We need the rope reel for a generator's pull starter, 30,000 a year. Heights run outward from the starter's mounting face.

It turns on a fixed post, 13 mm across and slightly tapered, between a friction plate at 13 mm and housing ribs at 33.5 mm. The housing wall comes within 84 mm of the axis. The 4.5 mm rope enters at 26.75 mm; the user pulls out up to 1,200 mm, and the crank may resist with 20 N·m. Seen from outside, the pull turns the reel clockwise.

A spiral spring, 8 mm wide and 101 mm across, rewinds the reel. Its outer end hooks over a 4 mm pin 48 mm from the axis. Its inner end is held by a housing collar, 22 to 26.6 mm across, which reaches in to 23.8 mm.

Two pawls, 6 mm thick with 8.3 mm bores, pivot 19 mm from the axis and swing out 30° to a stop. They work inside a flywheel cup of 66 mm bore that reaches out to 19 mm.

Drum size trades pull against turns. At 55 mm radius, 20 N·m means about 350 N on the last layer of rope. The groove is 5.3 mm wide at the drum, so the 4.5 mm rope stacks in single file. Four turns hold 1.6 m and end at 73 mm radius, inside 76 mm flanges that clear the housing.

The spring lies inside the hollow drum, which keeps the body only 11.5 mm thick. Its pin is moulded in and pointed, to enter the hook. A gap round the hub leaves room for the collar.

Underneath, two 8 mm posts carry the pawls, each with a wall that stops the swing. The posts are cored, leaving 2.4 mm walls, close to the 2.5 mm of drum and flanges; the disc that carries them is 4 mm thick and the stops 3.4 mm. All of this stays within 31 mm radius, inside the cup.

I mould it in glass-filled nylon for stiffness, with side slides forming the rope groove. The rope's end goes through a 5 mm hole in the lower flange, 58 mm from the axis, so that the knot lies underneath, where 21 mm is free. The knot is about 11 mm across, and inside the drum the spring leaves only some 2 mm.

The part in FreeCAD (millimetres):

```python
"""Reel. z = 0 is the underside of the lower flange, 21 mm out from the starter's mounting face, and z runs outward; each pawl turns on a post and swings out against a wall."""

import math

import FreeCAD as App
import Part
from FreeCAD import Vector

WALL = 2.5
ROPE = 4.5
REEL_Z = 21
REEL_R = 76
DRUM_R = 55
REEL_H = 11.5
REEL_PAD = 1.5
SPRING_PIN = 48
POST = 13
PAWL_AT = 19
PAWL_W = 7
PAWL_POST = 8
PAWL_SWING = 30
DRAG_Z = 13
CUP_R = 33

ORIGIN = Vector(0, 0, 0)
Z = Vector(0, 0, 1)


def rod(d, a, b, d2):
    """A cone from a to b that ends at d2."""
    way = b - a
    return Part.makeCone(d / 2, d2 / 2, way.Length, a, way)


def outline(*points):
    """A face through the points (r, z), or (r, z, radius) where the corner is rounded."""
    corners = [Vector(p[0], 0, p[1]) for p in points]
    bends = []  # a sharp corner, or the start, middle and end of a rounded one
    for i, (p, corner) in enumerate(zip(points, corners)):
        if len(p) == 2:
            bends.append((corner,))
            continue
        back = (corners[i - 1] - corner).normalize()
        ahead = (corners[(i + 1) % len(corners)] - corner).normalize()
        half = back.getAngle(ahead) / 2
        start = corner + back * (p[2] / math.tan(half))
        middle = corner + (back + ahead).normalize() * (p[2] / math.sin(half) - p[2])
        end = corner + ahead * (p[2] / math.tan(half))
        bends.append((start, middle, end))

    edges = []
    for i, bend in enumerate(bends):
        edges.append(Part.LineSegment(bends[i - 1][-1], bend[0]).toShape())
        if len(bend) == 3:
            edges.append(Part.Arc(*bend).toShape())
    return Part.Face(Part.Wire(edges))


def turned(*points):
    """A solid of revolution about z through the points (r, z)."""
    return outline(*points).revolve(ORIGIN, Z, 360)


def arc(centre, radius, a, b):
    """An arc about centre, from the direction a to the direction b."""
    middle = (a + b).normalize()
    return Part.Arc(centre + a * radius, centre + middle * radius, centre + b * radius).toShape()


drop, wall = DRAG_Z + 0.2 - REEL_Z, CUP_R - 2


def stop_wire(z, inset):
    """The outline of a pawl's stop at z, drawn in by inset; x runs along the swung pawl."""
    swing = math.radians(PAWL_SWING)
    fillet = 0.5
    radius = fillet - inset

    # centres of the rounded corners
    x = PAWL_AT * math.cos(swing) + PAWL_W / 2 + fillet
    y = 12 - PAWL_AT * math.sin(swing) - fillet
    outer, inner = wall - 0.2 - fillet, wall - 3.6 + fillet
    a = Vector(x, -math.sqrt(outer**2 - x**2), 0)
    b = Vector(math.sqrt(outer**2 - y**2), y, 0)
    c = Vector(math.sqrt(inner**2 - y**2), y, 0)
    d = Vector(x, -math.sqrt(inner**2 - x**2), 0)

    left, up = Vector(-1, 0, 0), Vector(0, 1, 0)
    to_a, to_b, to_c, to_d = a / outer, b / outer, c / inner, d / inner
    wire = Part.Wire([
        arc(a, radius, left, to_a),
        arc(ORIGIN, outer + radius, to_a, to_b),
        arc(b, radius, to_b, up),
        Part.LineSegment(b + up * radius, c + up * radius).toShape(),
        arc(c, radius, up, to_c * -1),
        arc(ORIGIN, inner - radius, to_c, to_d),
        arc(d, radius, to_d * -1, left),
        Part.LineSegment(d + left * radius, a + left * radius).toShape(),
    ])
    wire.translate(Vector(0, 0, z))
    return wire


reel = turned(
    (POST / 2 + 0.1, WALL), (POST / 2 + 0.2, drop), (9.3, drop), (9.4, -REEL_PAD, 1),
    (wall, -REEL_PAD), (wall, 0), (REEL_R, 0), (REEL_R, WALL), (DRUM_R, WALL + 0.6),
    (DRUM_R, REEL_H - WALL - 0.6), (REEL_R, REEL_H - WALL), (REEL_R, REEL_H),
    (DRUM_R - WALL, REEL_H), (DRUM_R - WALL - 0.2, WALL, 0.6),
    (9.4, WALL, 0.6), (9.2, REEL_H), (POST / 2 + 0.2, REEL_H),
)

pawl_post = rod(PAWL_POST, Vector(PAWL_AT, 0, -REEL_PAD), Vector(PAWL_AT, 0, drop), PAWL_POST - 0.15)

# the stop of the pawl at -x
draft = (-REEL_PAD - drop) * math.tan(math.radians(0.6))
pawl_stop = Part.makeLoft([stop_wire(-REEL_PAD, 0), stop_wire(drop, draft)], True, True)
pawl_stop = pawl_stop.rotated(ORIGIN, Z, 180 + PAWL_SWING)

for angle in (0, 180):
    reel = reel.fuse(pawl_post.rotated(ORIGIN, Z, angle))
    reel = reel.fuse(pawl_stop.rotated(ORIGIN, Z, angle))

pin = turned((0, WALL), (2, WALL), (1.9, REEL_H - 2), (1, REEL_H), (0, REEL_H))  # pointed, to enter the spring's hook
reel = reel.fuse(pin.translated(Vector(SPRING_PIN, 0, 0)))

for x in (PAWL_AT, -PAWL_AT):
    reel = reel.cut(rod(3.2, Vector(x, 0, drop), Vector(x, 0, WALL), 2.9))

hole = Part.makeCylinder(7, REEL_H + 2, Vector(41, 0, -1))
for i in range(8):
    reel = reel.cut(hole.rotated(ORIGIN, Z, 22.5 + i * 45))

rope_hole = Part.makeCylinder((ROPE + 0.5) / 2, WALL + 2, Vector(-DRUM_R - 3, 0, -1))
reel = reel.cut(rope_hole)  # through the lower flange only; the rope's knot lies underneath

result = reel.removeSplitter()
Part.show(result)
```
